The outer half of a field rover's wheel closes the hub, holds the tyre's outer bead and passes 151 N m from the drive to the wheel. Measured outward along the axle, the inner wheel half ends at 104 mm with a 124.95 mm bore open for 8 mm and eight M5 threads on a 138.5 mm circle; the tyre seats on 152 mm and needs a flange 180 mm in diameter whose inner face is at 118 mm; and the drive's disc, 116 mm in diameter, ends at 122 mm with four M8 threads on a 100 mm circle and a 50 mm boss that runs on to 148 mm. A 58 mm cap with a 50.09 mm spigot, 4.5 mm long, closes the outer end, mud and water reach every outside face, and 12 are made a year.

Everything here is round and has to run true, so it is turned from 6061 bar at both ends, drilled and anodised. Bar wastes metal, but 12 a year do not pay for a forging or casting.

- A 4 mm spigot of 124.91 mm centres the cover in the inner half.
- The 152 mm seat and the 180 mm flange, 5 mm thick, complete the rim. Taking the cover off frees the tyre.
- Eight 5.5 mm holes pass the rim's screws through 19 mm of solid metal.
- The drive's disc sits in a 118 mm recess against an 8 mm web. Its four bolts each carry 151 / (4 x 0.05) = 755 N, about 12 MPa of pressure in the web if friction gave no help.
- Outside, the web has a flat ring from 82 to 120 mm in diameter that seats the 14 mm bolt heads.
- A conical nose reaches 153 mm and surrounds the boss. Its 50 mm bore also takes the pressed-in cap.
- No joint here has a seal of its own. Flange sealant closes the face at 104 mm, and locking compound the threads. The M8 bolts' holes also lead to the face between web and disc, from where water would creep past the disc's edge, or along the boss and through its keyway, into the hub. So flange sealant covers that whole face too. Both faces are cleaned and coated afresh whenever the cover has been off.

The part in CadQuery (millimetres):

```python
"""Hub cover. The rim's outer flange, with the nose that the cap sits in."""

import math
import cadquery as cq

CLEAR = {3: 3.4, 4: 4.5, 5: 5.5, 6: 6.6, 8: 9}  # clearance holes
BEAD_LEAD = 2
BEARING_OD = 125
SHELL_END = 104
RIM_SEAT = 152
RIM_LIP = 180
RIM_LIP_T = 5
RIM_Z1 = 118
RING_PCD, RING_SCREWS, WHEEL_PCD = 138.5, 8, 100
DRIVE_D = 116
DRIVE_Z1 = 122
DRIVE_BOSS = 50
CROWN_FOOT, CROWN_D, CROWN_Z, NOSE_FOOT, NOSE_D, NOSE_END = 128, 120, 130, 82, 62, 153


def ring_of(pcd, angles):
    """Places on a bolt circle."""
    return [(pcd / 2 * math.cos(math.radians(a)), pcd / 2 * math.sin(math.radians(a))) for a in angles]


def broken(outline):
    """(diameter, z) corners as (radius, z) points; a third number is that corner's chamfer."""
    corners, points = [cq.Vector(c[0] / 2, c[1]) for c in outline], []
    for k, (row, here) in enumerate(zip(outline, corners)):
        sides = [here + (corners[(k + way) % len(corners)] - here).normalized() * row[2] for way in (-1, 1)] if len(row) > 2 else [here]
        points += [(p.x, p.y) for p in sides]
    return points


DIAGONALS = (45, 135, 225, 315)
WHEEL_BOLTS = ring_of(WHEEL_PCD, DIAGONALS)
RING_BOLTS = ring_of(RING_PCD, [(k + 0.5) * 360 / RING_SCREWS for k in range(RING_SCREWS)])
SLIP = 0.04  # off a spigot that is pushed home by hand
SHELL_SEAT = BEARING_OD - 0.05  # bore of the inner wheel half, a P7 fit for the wheel's bearings; the spigot sits in its open end
HUB_FACE = RIM_Z1 + RIM_LIP_T
# Flange sealant goes on two faces: at SHELL_END, and all over the web at DRIVE_Z1, where the drive's disc bears
HUB_COVER_SECTION = [
    (DRIVE_D + 2, SHELL_END - 4, 0.5), (SHELL_SEAT - SLIP, SHELL_END - 4, 0.5), (SHELL_SEAT - SLIP, SHELL_END), (RIM_SEAT, SHELL_END, BEAD_LEAD), (RIM_SEAT, RIM_Z1), (RIM_LIP, RIM_Z1, 1.5), (RIM_LIP, HUB_FACE, 1.5),
    (CROWN_FOOT, HUB_FACE), (CROWN_D, CROWN_Z), (NOSE_FOOT, CROWN_Z), (NOSE_D, NOSE_END), (DRIVE_BOSS, NOSE_END, 0.5), (DRIVE_BOSS, DRIVE_Z1, 0.5), (DRIVE_D + 2, DRIVE_Z1)]

cover = cq.Workplane("XZ").polyline(broken(HUB_COVER_SECTION)).close().revolve(360, (0, 0), (0, 1))
ring_holes = cq.Workplane("XY").workplane(offset=SHELL_END).pushPoints(RING_BOLTS).circle(CLEAR[5] / 2).extrude(HUB_FACE - SHELL_END)
wheel_holes = cq.Workplane("XY").workplane(offset=DRIVE_Z1).pushPoints(WHEEL_BOLTS).circle(CLEAR[8] / 2).extrude(CROWN_Z - DRIVE_Z1)

result = cover.cut(ring_holes).cut(wheel_holes)
```
